- Upper shell of a mini servo: covers the gears, steadies the output and mounts the servo. V-0 required.
- Datum: middle of its lower face, z up. Body below: 28 × 13 mm; its lips rise to z 0.8 at x 3.3–12.92, y ±5.47 and x −13.3 to −12.4, y ±3.32.
- 1.4 mm screws at (±12.25, ±4.9) reach z 3.6.
- Output, x 7: shaft Ø5.91, 80 N; wheel Ø10.82, z 4.4–8.3. A 30° lug centred on +x (radius 4.05–5.42, top z 9.25) must stop at ±90° under 0.294 N m.
- Third gear, x −0.14: wheel Ø10.76, z 1.95–4.2; pinion Ø5.18 to z 8.3; 1.5 mm pin to z 9.85, 58 N.
- Second gear, x −6.64: wheel Ø10.64, z 0.05–1.75; pinion Ø3.51 to z 4.4; 1 mm pin to z 6.2, 17 N.
- Mount: 4.2 mm bush necks, 34.5 mm apart, entering endways through 1.8 mm slots.
- Label, x −8: 6.8 × 10.6 × 0.1 mm, glued into the top at the motor end.
- 200,000 a year.

The V-0 requirement and the volume point to injection-moulded V-0 ABS. The bearing bore, pin sockets and screw pilots all sit on the mould's core, so they keep their centres relative to each other.

The roof steps up with the gears: low at the motor end, highest over the output and third gear. Beside the output wheel the wall is 0.86 mm and the running gap about 0.16 mm.

The roof and the low ring on it are 1.1 mm thick together, so 80 N would press them with 12 MPa. A collar under it brings the 5.99 mm bore to about 2 mm long, which gives 6.6 MPa. A small boss outside leaves 0.9 mm of plastic over the centre pin's hole.

Two blocks beside the collar stop the lug. At full stall the one in contact sees 62 N on 1.16 mm², about 53 MPa. That will dent ABS, so they suit a brief overrun and not a sustained stall.

The model, in CadQuery:

```python
"""Top case. Origin: the middle of its lower face, which is the upper seam.
Heights such as HIGH_SEAM and TOWER_ROOF count from the servo's base, 19.3 mm below that."""

import math
import cadquery as cq

LENGTH, WIDTH, HEIGHT = 28, 13, 29.7
DRAFT = 0.5
HIGH_SEAM = 19.3
TOP_CORNER_R = 0.35
TOP_EDGE_R = 0.15
TAB_SPAN, TAB_T, TAB_R = 40.4, 1.6, 1
TAB_PITCH, TAB_HOLE, TAB_SLOT = 34.5, 4.2, 1.8  # mounting face: two slotted holes for the rubber bushes
MARK_X, MARK_Y, MARK_D, MARK_DEPTH = 15.2, 4, 1.9, 0.1  # ejector marks under the tabs
SHOULDER_Z, SHOULDER_END_X, PLINTH_Z = 24.5, -4.6, 26.65
PLINTH_FOOT_X, PLINTH_FOOT_W, PLINTH_TOP_X, PLINTH_TOP_W = -13.2, 12.5, -12.1, 12
LABEL_X = -8
LABEL_L = 6.8
LABEL_W = 10.6
LABEL_R = 0.7
LABEL_RECESS = 0.25
LABEL_GAP = 0.1
TOWER_X, TOWER_CHAMFER, HUMP_R, HUMP_BLEND = -0.2, 0.85, 4, 0.6
RING_D, RING_H, PIN_BOSS_D, PIN_BOSS_H = 8.4, 0.15, 2.3, 0.45
SCREW_X, SCREW_Y = 12.25, 4.9
GEAR_ROOM_X, GEAR_ROOM_Y = 12.95, 5.5  # at the upper seam
MOTOR_END_POST_R, OUTPUT_END_POST_R = 1.55, 1.4
LIP_H = 0.8
LIP_T = 0.9
LIP_PLAY = 0.03
TONGUE_X = -13.3  # tongue of the body below at the motor end, set back into the tab's root to clear the second wheel
INSIDE_R = 0.3
HOOD_PAD_TOP = 20.15
LOW_ROOF, LABEL_ROOF, TOWER_ROOF = 23.5, 25.4, 28.75
LABEL_ROOM_X, LABEL_ROOM_Y, LABEL_ROOM_R, WALL = -11.4, 5.25, 2.9, 1
POCKET_GAP = 0.23
PUSH_FIT = 0.02
END_GAP = 0.2
STAGES = [dict(pinion=7, wheel=34, module=0.3, shift=0.35, face=1.1),
          dict(pinion=13, wheel=52, module=0.2, shift=0.4, face=1.7),
          dict(pinion=8, wheel=32, module=0.325, shift=0.45, face=2.25),
          dict(pinion=8, wheel=20, module=0.51, shift=0.39, face=3.9)]
CENTRES = [stage["module"] * (stage["pinion"] + stage["wheel"]) / 2 for stage in STAGES]
OUTPUT_X = 7
CENTRE_X = OUTPUT_X - CENTRES[3]
SECOND_X = CENTRE_X - CENTRES[1]
AXIAL_PLAY, END_PLAY, WHEEL_GAP = 0.05, 0.1, 0.2
WEB_DEPTHS = (0.35, 0.85, 0.45)
SECOND_Z = HOOD_PAD_TOP + AXIAL_PLAY - WEB_DEPTHS[1]
THIRD_Z = SECOND_Z + STAGES[1]["face"] + WHEEL_GAP
WHEEL_Z = THIRD_Z + STAGES[2]["face"] + WHEEL_GAP
WHEEL_TOP = WHEEL_Z + STAGES[3]["face"]
SECOND_H = WHEEL_Z - SECOND_Z
THIRD_H = WHEEL_TOP - THIRD_Z
PIN_CHAMFER = 0.1
PIN_GAP = 0.1
CENTRE_PIN_D, CENTRE_PIN_L, CENTRE_PIN_Z = 1.5, 11.9, 17.25  # it ends under the boss on the hump
SECOND_PIN_D, SECOND_PIN_L, SECOND_PIN_Z = 1, 6.2, 19.3
SPLINE_D = 5.9
JOURNAL_PLAY = 0.09
LUG_ANGLE = 30
COLLAR_R, STOP_ANGLE = 3.9, 25
HARD_STOP = 90
SCREW_CLEAR, SCREW_PILOT = 1.5, 1.15
SCREWS = [(sx * SCREW_X, sy * SCREW_Y) for sx in (-1, 1) for sy in (-1, 1)]
TONGUE_W = 2 * (SCREW_Y - MOTOR_END_POST_R - LIP_PLAY)  # it fits between the screw posts


def lean(height, angle=DRAFT):
    return height * math.tan(math.radians(angle))


def wheel_tip(k):
    stage = STAGES[k]
    return stage["module"] * (stage["wheel"] / 2 + 1 - stage["shift"])


def rounded(length, width, radius):
    """A rectangle with round corners."""
    return cq.Sketch().rect(length, width).vertices().fillet(radius)


def cone(r1, r2, height, x, y, z):
    """An upright cone that stands on (x, y, z)."""
    return cq.Solid.makeCone(r1, r2, height, cq.Vector(x, y, z))


def pocket(room):
    """A drafted room whose far end has round corners."""
    return room.faces(">Z").edges().fillet(INSIDE_R)


def gear_room(left, height):
    """The gear room from x = left on: a drafted block less the screw posts, which widen upwards."""
    room = (
        cq.Workplane("XY", origin=((left + GEAR_ROOM_X) / 2, 0, 0))
        .rect(GEAR_ROOM_X - left, 2 * GEAR_ROOM_Y)
        .extrude(height, taper=DRAFT)
    )
    for x, y in SCREWS:
        post = MOTOR_END_POST_R if x < 0 else OUTPUT_END_POST_R
        side = 4 * post + 2 * lean(height)
        room = room.cut(
            cq.Workplane("XY")
            .placeSketch(rounded(side, side, post + lean(height)))
            .extrude(height, taper=DRAFT)
            .rotate((0, 0, 0), (1, 0, 0), 180)
            .translate((x + math.copysign(post, x), y + math.copysign(post, y), height))
        )
    return room


z0 = HIGH_SEAM

# tower with a hump, blended into its front
blend_x = TOWER_X - HUMP_BLEND - CENTRE_X
blend_y = math.sqrt((HUMP_R + HUMP_BLEND) ** 2 - blend_x ** 2)
share = HUMP_R / (HUMP_R + HUMP_BLEND)
touch_x, touch_y = CENTRE_X + blend_x * share, blend_y * share
tower = (
    cq.Workplane("XY")
    .moveTo(LENGTH / 2, -WIDTH / 2)
    .lineTo(LENGTH / 2, WIDTH / 2)
    .lineTo(TOWER_X, WIDTH / 2)
    .lineTo(TOWER_X, blend_y)
    .tangentArcPoint((touch_x, touch_y), relative=False)
    .threePointArc((CENTRE_X - HUMP_R, 0), (touch_x, -touch_y))
    .tangentArcPoint((TOWER_X, -blend_y), relative=False)
    .lineTo(TOWER_X, -WIDTH / 2)
    .close()
    .extrude(HEIGHT - z0, taper=DRAFT)
    .faces(">Z").edges().chamfer(TOWER_CHAMFER)
    .faces(">Z").edges().fillet(2 * TOP_EDGE_R)
)

# body with its sloping shoulder
shoulder = (
    cq.Workplane("XZ")
    .polyline([(-LENGTH / 2, SHOULDER_Z - z0), (SHOULDER_END_X, PLINTH_Z - z0), (-LENGTH / 2, PLINTH_Z - z0)])
    .close()
    .extrude(WIDTH, both=True)
)
case = (
    cq.Workplane("XY")
    .rect(LENGTH, WIDTH)
    .extrude(PLINTH_Z - z0, taper=DRAFT)
    .cut(shoulder)
    .edges()
    .filter(lambda e: e.BoundingBox().zmin > 1 and (e.BoundingBox().ylen < 1 or e.Center().x < 1 - LENGTH / 2))
    .fillet(TOP_EDGE_R)
    .union(tower)
    .intersect(cq.Workplane("XY").placeSketch(rounded(LENGTH, WIDTH, TOP_CORNER_R)).extrude(HEIGHT, taper=DRAFT))
)

# label plinth with bevelled front and sides
foot, top = [
    rounded(TOWER_X - x, width, TOP_CORNER_R).moved(cq.Location(cq.Vector((x + TOWER_X) / 2, 0, z - z0)))
    for z, x, width in ((SHOULDER_Z, PLINTH_FOOT_X, PLINTH_FOOT_W), (PLINTH_Z, PLINTH_TOP_X, PLINTH_TOP_W))
]
plinth = (
    cq.Workplane("XY")
    .placeSketch(foot, top)
    .loft(ruled=True)
    .faces(">Z").edges().fillet(TOP_EDGE_R)
)
recess = (
    cq.Workplane("XY")
    .placeSketch(rounded(LABEL_L + 2 * LABEL_GAP, LABEL_W + 2 * LABEL_GAP, LABEL_R + LABEL_GAP))
    .extrude(LABEL_RECESS, taper=5)
    .rotate((0, 0, 0), (1, 0, 0), 180)
    .translate((LABEL_X, 0, PLINTH_Z - z0))
)
case = case.union(plinth).cut(recess)

# mounting tabs
tabs = (
    cq.Workplane("XY")
    .placeSketch(rounded(TAB_SPAN, WIDTH, TAB_R))
    .extrude(TAB_T, taper=DRAFT)
    .faces(">Z").edges().fillet(TOP_EDGE_R)
)
slots = (
    cq.Workplane("XY")
    .rarray(TAB_PITCH, 1, 2, 1)
    .circle(TAB_HOLE / 2)
    .extrude(TAB_T, taper=DRAFT)
    .rarray(TAB_PITCH + TAB_HOLE, 1, 2, 1)
    .rect(TAB_HOLE, TAB_SLOT)
    .extrude(TAB_T, taper=DRAFT)
    .rotate((0, 0, 0), (1, 0, 0), 180)
    .translate((0, 0, TAB_T))
)
marks = cq.Workplane("XY").rarray(2 * MARK_X, 2 * MARK_Y, 2, 2).circle(MARK_D / 2).extrude(MARK_DEPTH)
case = case.union(tabs).cut(slots).cut(marks)

# ring round the shaft, boss over the centre pin
boss = (
    cq.Workplane("XY", origin=(CENTRE_X, 0, HEIGHT - z0))
    .circle(PIN_BOSS_D / 2)
    .extrude(PIN_BOSS_H)
    .faces(">Z").edges().fillet(PIN_BOSS_H - 0.05)
)
case = case.union(cone(RING_D / 2, RING_D / 2 - RING_H / 2, RING_H, OUTPUT_X, 0, HEIGHT - z0)).union(boss)

# stepped gear room
case = case.cut(pocket(gear_room(-GEAR_ROOM_X, LOW_ROOF - z0)))
hump_room = (
    cq.Workplane("XY", origin=(CENTRE_X, 0, 0))
    .circle(HUMP_R - WALL)
    .extrude(TOWER_ROOF - z0, taper=DRAFT)
)
case = case.cut(pocket(gear_room(TOWER_X + WALL, TOWER_ROOF - z0).union(hump_room)))
for x, k, roof in ((OUTPUT_X, 3, TOWER_ROOF), (CENTRE_X, 2, WHEEL_Z + 2 * INSIDE_R)):
    wheel_room = (
        cq.Workplane("XY", origin=(x, 0, 0))
        .circle(wheel_tip(k) + POCKET_GAP)
        .extrude(roof - z0, taper=DRAFT)
    )
    case = case.cut(pocket(wheel_room))
label_room = (
    cq.Workplane("XY")
    .placeSketch(rounded(OUTPUT_X - LABEL_ROOM_X, 2 * LABEL_ROOM_Y, LABEL_ROOM_R))
    .extrude(LABEL_ROOF - z0, taper=DRAFT)
    .translate(((OUTPUT_X + LABEL_ROOM_X) / 2, 0, 0))
)
case = case.cut(pocket(label_room))

# rebate for the tongue of the body below
rebate = (
    cq.Workplane("XY", origin=(TONGUE_X - LIP_PLAY + LIP_T / 2, 0, 0))
    .rect(LIP_T, TONGUE_W + 2 * LIP_PLAY)
    .extrude(LIP_H + END_GAP, taper=DRAFT)
)
case = case.cut(rebate)

# collar that lengthens the output bearing and is its thrust face, and two stop blocks for the gear's lug that run on into the walls
start, mouth = HARD_STOP + LUG_ANGLE / 2, WHEEL_TOP + END_PLAY
reach = GEAR_ROOM_Y + INSIDE_R
collar = cq.Workplane("XY", origin=(OUTPUT_X, 0, mouth - z0)).circle(COLLAR_R).extrude(TOWER_ROOF - mouth)
for side in (1, -1):
    ends = [(reach / math.tan(math.radians(angle)), side * reach) for angle in (start, start + STOP_ANGLE)]
    collar = collar.polyline([(0, 0)] + ends).close().extrude(TOWER_ROOF - mouth)
case = case.union(collar)

# output bearing and pin sockets
bore = (SPLINE_D + JOURNAL_PLAY) / 2
case = case.cut(
    cq.Workplane("XY", origin=(OUTPUT_X, 0, mouth - z0)).circle(bore).extrude(HEIGHT + RING_H - WHEEL_TOP)
).cut(cone(bore + PIN_CHAMFER, bore - PIN_CHAMFER, 2 * PIN_CHAMFER, OUTPUT_X, 0, mouth - z0))
for x, pin, gear_top, roof, pin_top in ((CENTRE_X, CENTRE_PIN_D, THIRD_Z + THIRD_H, TOWER_ROOF, CENTRE_PIN_Z + CENTRE_PIN_L),
                                        (SECOND_X, SECOND_PIN_D, SECOND_Z + SECOND_H, LABEL_ROOF, SECOND_PIN_Z + SECOND_PIN_L)):
    mouth, bore = gear_top + END_PLAY, (pin + PUSH_FIT) / 2
    case = (
        case.union(cone(bore + WALL, bore + WALL + 0.1, roof - mouth, x, 0, mouth - z0))
        .cut(cq.Workplane("XY", origin=(x, 0, mouth - z0)).circle(bore).extrude(pin_top + PIN_GAP - mouth))
        .cut(cone(bore + PIN_CHAMFER, bore - PIN_CHAMFER, 2 * PIN_CHAMFER, x, 0, mouth - z0))
    )

# pilot holes of the case screws, cored up to the roof over them
for x, y in SCREWS:
    depth = (HEIGHT - TOWER_CHAMFER if x > 0 else SHOULDER_Z) - WALL - z0
    case = case.cut(cone(SCREW_PILOT / 2, SCREW_PILOT / 2 - lean(depth), depth, x, y, 0))
    case = case.cut(cone(SCREW_CLEAR / 2, SCREW_CLEAR / 2 - 0.3, 0.3, x, y, 0))

result = case
```
